This is the lower half of a drone's tail cone, which also serves as a small fin below the boom. Take the flat joint with the tailplane above as height zero, and y as the distance aft of the nose tip. A 16 mm boom runs in from the front with its axis 4 mm below the joint and ends at y 602. A 4 mm rod from the upright fin comes down through the boom, its top leaning 11° aft, to y 580, 20 mm below the joint. The rudder's servo, 9 mm thick, dips 8 mm in at y 606 to 641. The elevator's servo, also 9 mm thick, lies across the joint at y 650 to 673, and a 3 mm spar crosses at y 643.5. Cheeks for the upright fin reach 7 mm in at y 538 to 552, 11 mm out. The tailplane's roots reach 8 mm below the joint on both sides, 13 mm out, from y 570 aft. The aircraft balances at y 210 with its battery at y 124, so weight here is costly. 3,000 a year.

One gram at y 585 needs 375 / 86, or over 4 g, at the battery to balance it, so lightness rules this piece. It is steam-moulded polypropylene foam, open on its flat upper face, where every channel but the fin rod's hole can be formed from one side. That hole leans, and would catch a straight core by 1.6 mm, so it is drilled after moulding.

It runs from y 486 to 681, is 28 mm wide and reaches 45 mm below the joint, which gives the fin its area. A channel takes the boom and gives it a long glued seat. Further recesses take the tailplane's roots, the spar, the cheeks, the two servos and their leads.

Two tapered cells remove foam that carries nothing: y 530 to 573, down to 26 mm below the joint, and y 587 to 638, down to 32 mm. Between them stays a solid web 14 mm long, because the upright fin's rod ends there and needs foam all round it.

The lead groove is 4.2 mm wide, and the spar's slot runs from y 640.5 to 646, so that they open into the servo recesses. A groove of 3.6 mm and a slot as narrow as the spar would leave three slivers of foam too thin for the beads to fill: 0.2 mm between the groove and the rudder servo's recess, and 1 mm and 0.5 mm ahead of and behind the slot. The spar is moulded into the tailplane, so the slot needn't grip it.

The part in FreeCAD (millimetres):

```python
"""Ventral fin. The lower half of the tail cone. Its flat joint with the tailplane lies at z = 210."""

import math
import FreeCAD as App
import Part
from FreeCAD import Vector

LENGTH = 690
SKIN_DRAFT = 2
BOOM_Z, TAIL_Z = 206, 210
TAIL_CONE = [  # y, half width, bottom, fullness below
    (486, 11.5, 194, 2.4), (502, 12.5, 191, 2.3), (532, 13.5, 177, 1.9), (566, 14, 167, 1.7), (610, 14, 165, 1.6),
    (642, 14, 165, 1.5), (653, 14, 173, 1.6), (659, 14, 192, 2.2), (666, 13.8, 200, 3.5), (681, 13, 201.5, 4),
]
BOOM_D = 16
BOOM_Y = (314, 602)
FIN_ROD_FOOT, FIN_ROD_D, FIN_ROD_L = Vector(0, 580, 190), 4, 120  # parallel to the rudder's hinge
TAIL_SPAR_Y = 643.5
TAIL_SPAR_D = 3
VENTRAL_CELLS = [(5, 530, 573, 184), (5.5, 587, 638, 178)]  # half width, from and to y, floor: they lighten the tail
CHEEK_Y = 545
CHEEK_W = 14
ELEVATOR = Vector(15, 667, TAIL_Z)  # its hinge runs along x
RUDDER = Vector(0, 1, 5)  # the way of its hinge
SERVO, SERVO_AXIS, SERVO_EARS, SERVO_TOP = (23, 9, 20), 6, 32, 5  # thin 13 g servo; its lid lies SERVO_TOP short of the coupler
SERVO_DRAW = 5  # its pocket is longer by this, to slide the horn into the coupler; a packer then fills the gap


def curve(rows):
    """Gives the row at any share 0..1 of a smooth curve through rows that never overshoots them; the first two columns after the station set the pace."""
    steps = [math.hypot(b[0] - a[0], max(abs(v - u) for u, v in zip(a[1:3], b[1:3]))) for a, b in zip(rows, rows[1:])]
    rates = [[(v - u) / h for u, v in zip(a, b)] for a, b, h in zip(rows, rows[1:], steps)]
    slopes = [rates[0], *([2 * p * q / (p + q) if p * q > 0 else 0 for p, q in zip(a, b)] for a, b in zip(rates, rates[1:])), rates[-1]]

    def row(share):
        s, k = share * sum(steps), 0
        while k < len(steps) - 1 and s > steps[k]:
            s, k = s - steps[k], k + 1
        t, h = s / steps[k], steps[k]
        return tuple((1 + 2 * t) * (1 - t) ** 2 * a + t * (1 - t) ** 2 * h * p + t * t * (3 - 2 * t) * b + t * t * (t - 1) * h * q for a, b, p, q in zip(rows[k], rows[k + 1], slopes[k], slopes[k + 1]))

    return row


def even(rows, count):
    row = curve(rows)
    return [row(k / (count - 1)) for k in range(count)]


def spline(points, first, last):
    """A cubic spline that passes the points at 0, 1, 2, ... with the given end derivatives."""
    n = len(points) - 1
    factors, slopes = [0.0], [first]
    for i in range(1, n):
        factors.append(1 / (4 - factors[-1]))
        slopes.append(((points[i + 1] - points[i - 1]) * 3 - slopes[-1]) * factors[-1])
    slopes.append(last)
    for i in range(n - 1, 0, -1):
        slopes[i] = slopes[i] - slopes[i + 1] * factors[i]

    poles = [points[0], points[0] + first * (1 / 3)]
    for i in range(1, n):
        poles.append(points[i] * 2 - points[i + 1] + (slopes[i] * 2 + slopes[i + 1]) * (1 / 3))
    poles += [points[n] - last * (1 / 3), points[n]]

    bspline = Part.BSplineCurve()
    bspline.buildFromPolesMultsKnots(poles, [4] + [1] * (n - 1) + [4], [float(k) for k in range(n + 1)], False, 3)
    return bspline.toShape()


def hoop(row):
    """The lower half of the body's section across y. It leans in from the widest line for draft."""
    y, w, low, n_low = row
    lean = math.tan(math.radians(SKIN_DRAFT))
    h = TAIL_Z - low

    def point(angle):
        c, s = math.cos(math.radians(angle)), math.sin(math.radians(angle))
        r = (abs(c) ** n_low + abs(s) ** n_low) ** (-1 / n_low)
        u, v = r * c, r * s
        return Vector(u * (w - lean * h * abs(v)), y, TAIL_Z + v * h)

    points = [point(180 + 180 * k / 16) for k in range(17)]
    first = Vector(lean, 0, -1) * ((points[1] - points[0]).Length * 0.98)
    last = Vector(lean, 0, 1) * ((points[-1] - points[-2]).Length * 0.98)
    return Part.Wire([spline(points, first, last), Part.makeLine(points[-1], points[0])])


def body(rows, count):
    """A smooth solid along y through rows (y, half width, bottom, fullness below)."""
    return Part.makeLoft([hoop(row) for row in even(rows, count)], True, False, False, 8)


def oblong(x0, x1, y0, y1, z, radius):
    """A level rectangle with rounded corners."""
    centres = [(x1 - radius, y1 - radius), (x0 + radius, y1 - radius), (x0 + radius, y0 + radius), (x1 - radius, y0 + radius)]
    arcs = [Part.makeCircle(radius, Vector(x, y, z), Vector(0, 0, 1), 90 * k, 90 * k + 90) for k, (x, y) in enumerate(centres)]
    edges = []
    for a, b in zip(arcs, arcs[1:] + arcs[:1]):
        edges += [a, Part.makeLine(a.Vertexes[-1].Point, b.Vertexes[0].Point)]
    return Part.Wire(edges)


def cell(half, y0, y1, top, floor, radius, taper):
    """A pocket with rounded corners that narrows by taper degrees toward its floor."""
    inset = (top - floor) * math.tan(math.radians(taper))
    mouth = oblong(-half, half, y0, y1, top, radius)
    foot = oblong(-half + inset, half - inset, y0 + inset, y1 - inset, floor, radius - inset)
    return Part.makeLoft([mouth, foot], True, True)


def block(x0, x1, y0, y1, z0, z1):
    return Part.makeBox(abs(x1 - x0), abs(y1 - y0), abs(z1 - z0), Vector(min(x0, x1), min(y0, y1), min(z0, z1)))


def groove(path, width, start, end):
    """A slot along a path of three points, from start to end in z. Its second leg runs along y and ends round."""
    a, b, c = [Vector(x, y, start) for x, y in path]
    r = width / 2
    turn = math.atan2(b.x - a.x, b.y - a.y)
    side = Vector(math.cos(turn), -math.sin(turn), 0) * r
    across = Vector(r, 0, 0)
    bend = b + Vector(math.cos(turn / 2), -math.sin(turn / 2), 0) * r
    corner = b + Vector(-r, r * math.tan(turn / 2), 0)
    wire = Part.Wire([
        Part.makeLine(a + side, b + side),
        Part.Arc(b + side, bend, b + across).toShape(),
        Part.makeLine(b + across, c + across),
        Part.Arc(c + across, c + Vector(0, r, 0), c - across).toShape(),
        Part.makeLine(c - across, corner),
        Part.makeLine(corner, a - side),
        Part.makeLine(a - side, a + side),
    ])
    return Part.Face(wire).extrude(Vector(0, 0, end - start))


def servo_ears():
    """Room for the ears of the elevator's servo."""
    middle = ELEVATOR.y + SERVO_AXIS - SERVO[0] / 2
    return block(
        ELEVATOR.x - SERVO_TOP - 7 - SERVO_DRAW, ELEVATOR.x - SERVO_TOP - 4.5,
        middle - SERVO_EARS / 2, middle + SERVO_EARS / 2,
        TAIL_Z - SERVO[1] / 2, TAIL_Z + 1,
    )


def boom_room(start, end):
    return Part.makeCylinder(BOOM_D / 2, end - start, Vector(0, start, BOOM_Z), Vector(0, 1, 0))


def tail_ways():
    """Through both tail pieces: the fin's rod, the two servos and the recesses for the cheeks."""
    return [
        fin_rod_room(),
        block(-SERVO[1] / 2, SERVO[1] / 2, 606, 641, 202, 230),
        block(-ELEVATOR.x, ELEVATOR.x, ELEVATOR.y, LENGTH, TAIL_Z - SERVO[1] / 2, TAIL_Z + SERVO[1] / 2),  # the elevator's servo comes out aft
        *[block(side * 11.2, side * 30, CHEEK_Y - CHEEK_W / 2, CHEEK_Y + CHEEK_W / 2, 203, TAIL_Z + 1) for side in (1, -1)],
    ]


def ventral_channels():
    """For the tailplane's roots and spar, the boom, the servo leads and the elevator's servo, and two cells."""
    return [
        *[block(side * 13, side * 40, 566, LENGTH + 20, 200, TAIL_Z + 1) for side in (1, -1)],
        boom_room(480, BOOM_Y[1]),
        block(-BOOM_D / 2, BOOM_D / 2, 480, BOOM_Y[1], BOOM_Z, TAIL_Z + 1),
        block(-20, 20, TAIL_SPAR_Y - 3, TAIL_SPAR_Y + 2.5, TAIL_Z - TAIL_SPAR_D / 2, TAIL_Z + 1),  # it opens into both servo recesses, to leave no slivers
        *[cell(half, y0, y1, TAIL_Z + 1, floor, 3, 2) for half, y0, y1, floor in VENTRAL_CELLS],
        groove([(4, BOOM_Y[1] - 2), (6.5, 612), (6.5, 653)], 4.2, 203, TAIL_Z + 1),  # so wide that it opens into the rudder servo's recess
        servo_ears(),
        block(-20, 20, ELEVATOR.y + SERVO_AXIS - SERVO[0], ELEVATOR.y + SERVO_AXIS, TAIL_Z - SERVO[1] / 2, TAIL_Z + 1),
    ]


def fin_rod_room():
    return Part.makeCylinder(FIN_ROD_D / 2, FIN_ROD_L, FIN_ROD_FOOT, RUDDER)


ventral = body(TAIL_CONE, 30)
for way in [*tail_ways(), *ventral_channels()]:
    ventral = ventral.cut(way)

result = ventral.removeSplitter()
Part.show(result)
```
